Two riders stand and rest their feet on this floor panel, in front of the seat box of an open rail cart. Datum: the box's front face at the cart's middle, x forward.

Supports, all with tops at one height:
- side rails from y = ±435 mm outward, free for this panel as far as ±448;
- a rear ledge from x = −7 to 13;
- a cross tube from x = 322 to 352;
- a front tube from x = 527, free as far as 538;
- a 30 mm spine along y = 0.

Keep clear:
- posts at x = 517, y = ±455, with 42 mm collars higher up that the panel is lowered past;
- cables that rise at x = 494 to 511, y = −407 to −432.

Requirements:
- 900 N from one foot, anywhere.
- Rain and grit fall through; boots must grip.
- 20 a year.

Water has to fall through while a foot stays up, so the panel is an open mesh. It is laser cut from one 4 mm sheet of 5052, which brings the outline, notches and openings in a single setup and welds to the frame.

The diamonds repeat every 32 × 18 mm. With 4 mm strands they leave openings of about 24 × 13 mm. The strands lie flat, so their 4 mm thickness is all the depth they have under a boot. The largest bays are 309 × 420 mm; their sag under 900 N is still to be tested.

A plain border of at least 8 mm is left for welding. The panel measures 535 × 892 mm and laps the side rails by 11 mm and the front tube by 10 mm. Notches of 45 × 41 mm in both front corners clear the collars and let the cables up. Cut edges are broken on both faces before coating. Flat strands under a plain coat are slippery to a wet boot, so the coat on the top face carries non-slip grit: aluminium oxide grains of about 0.5 mm, strewn into the wet coat once the panel is welded in, and sealed with a thin second coat. Grains so small leave the openings free. Where boots wear them smooth, the grit has to be renewed.

The part in CadQuery (millimetres):

```python
"""Floor mesh. x = 0 is its rear edge, 2 mm ahead of the box's front face, and z = 0 its underside.
The coat on its top face carries non-slip grit.

FLOOR_X and POST_X are measured from the rear axle, 318 mm behind the box's front face.
"""

import math
import cadquery as cq

SIDE_Y = 455
MESH_LONG, MESH_SHORT = 32, 18
FLOOR_T, FLOOR_STRAND = 4, 4  # flat strands must be this stout to bear a standing rider
FLOOR_X = (320, 855)
FLOOR_Y = 446
POST_X = 835
COLLAR_D = 42


def diamond(strand):
    """One opening of the mesh."""
    keep = 1 - strand * math.hypot(1 / MESH_LONG, 1 / MESH_SHORT)
    a, b = keep * MESH_LONG / 2, keep * MESH_SHORT / 2
    return [(a, 0), (0, b), (-a, 0), (0, -b)]


long, notch_x, notch_y = FLOOR_X[1] - FLOOR_X[0], POST_X - COLLAR_D / 2 - 4 - FLOOR_X[0], SIDE_Y - 50
half = [(0, FLOOR_Y), (notch_x, FLOOR_Y), (notch_x, notch_y), (long, notch_y)]


def in_field(x, y):
    """Whether a point keeps a border of two strands to the edge."""
    border = 2 * FLOOR_STRAND
    wide = border <= x <= notch_x - border and abs(y) <= FLOOR_Y - border
    narrow = border <= x <= long - border and abs(y) <= notch_y - border
    return wide or narrow


def mesh(edge, t, strand):
    """Staggered diamonds wherever a whole one keeps a border to the edge."""
    across, down = int(long / MESH_LONG), int(2 * FLOOR_Y / MESH_SHORT)
    grid = [
        (long / 2 + i * MESH_LONG / 2, j * MESH_SHORT / 2)
        for j in range(-down, down + 1)
        for i in range(-across, across + 1)
        if (i + j) % 2
    ]
    openings = [[(x + dx, y + dy) for dx, dy in diamond(strand)] for x, y in grid]
    blank = cq.Face.makeFromWires(
        cq.Wire.makePolygon([cq.Vector(x, y, 0) for x, y in edge], close=True),
        [
            cq.Wire.makePolygon([cq.Vector(x, y, 0) for x, y in o], close=True)
            for o in openings
            if all(in_field(x, y) for x, y in o)
        ],
    )
    return cq.Workplane(obj=cq.Solid.extrudeLinear(blank, cq.Vector(0, 0, t)))


result = mesh([(x, -y) for x, y in half] + half[::-1], FLOOR_T, FLOOR_STRAND)
```
